Fourteen magnets in an outer-rotor motor need a magnetic path behind their backs, and this part is it. Each pole sends about 55 µWb across the gap, half of it returning to each neighbour.

Measure from the shoulder that the part stops against. The magnets' backs lie on a 32.96 mm circle, from 6 to 22 mm; they are bonded to the part. From 0 to 11 mm it is centred on a skirt 32.9 mm across, partly slotted, and bonded there too. Resin then covers everything to 36 mm outside diameter and to 23 mm from the shoulder. It should enclose the part completely, because sea water lies beyond it.

The rotor turns at up to 3,700 rpm with 0.56 N m at most. Annual need: 3,000.

The part must carry flux, so it has to be magnetic steel. S355 is cheap and comes as tube, from which bore and outside are turned in one chucking to keep the rotor balanced. It would rust, so it is zinc-plated before the resin goes on.

The magnets and the skirt set the bore at 33 mm. The wall is 1.2 mm: half a pole's flux, 27.5 µWb, over 1.2 x 16 mm gives 1.4 T, which leaves some room for leakage before the steel saturates. A thicker wall would eat into the resin; at 35.4 mm outside, 0.3 mm of cover remains.

At 22.5 mm long, the ring runs from the shoulder to half a millimetre past the magnets, and leaves 0.5 mm of resin over its end. The bore is chamfered by 0.3 mm at both mouths so it starts easily on the skirt.

CAD program (CadQuery, mm):

```python
"""Flux ring."""

import cadquery as cq

LEAD_IN = 0.3
EDGE = 0.2
RING_D, RING_BORE_D, RING_L = 35.4, 33, 22.5


def chamfered_bore(diameter, start, end):
    """(radius, z) through a bore with a lead-in at both mouths, from its end back to its start."""
    r = diameter / 2
    return [(r + LEAD_IN, end), (r, end - LEAD_IN), (r, start + LEAD_IN), (r + LEAD_IN, start)]


def make_flux_ring():
    """Steel back of the magnets, wholly buried in the rotor's resin."""
    return (
        cq.Workplane("XZ")
        .polyline(
            [(RING_D / 2, 0), (RING_D / 2, RING_L - EDGE), (RING_D / 2 - EDGE, RING_L)]
            + chamfered_bore(RING_BORE_D, 0, RING_L)
        )
        .close()
        .revolve(360, (0, 0, 0), (0, 1, 0))
    )


result = make_flux_ring()
```
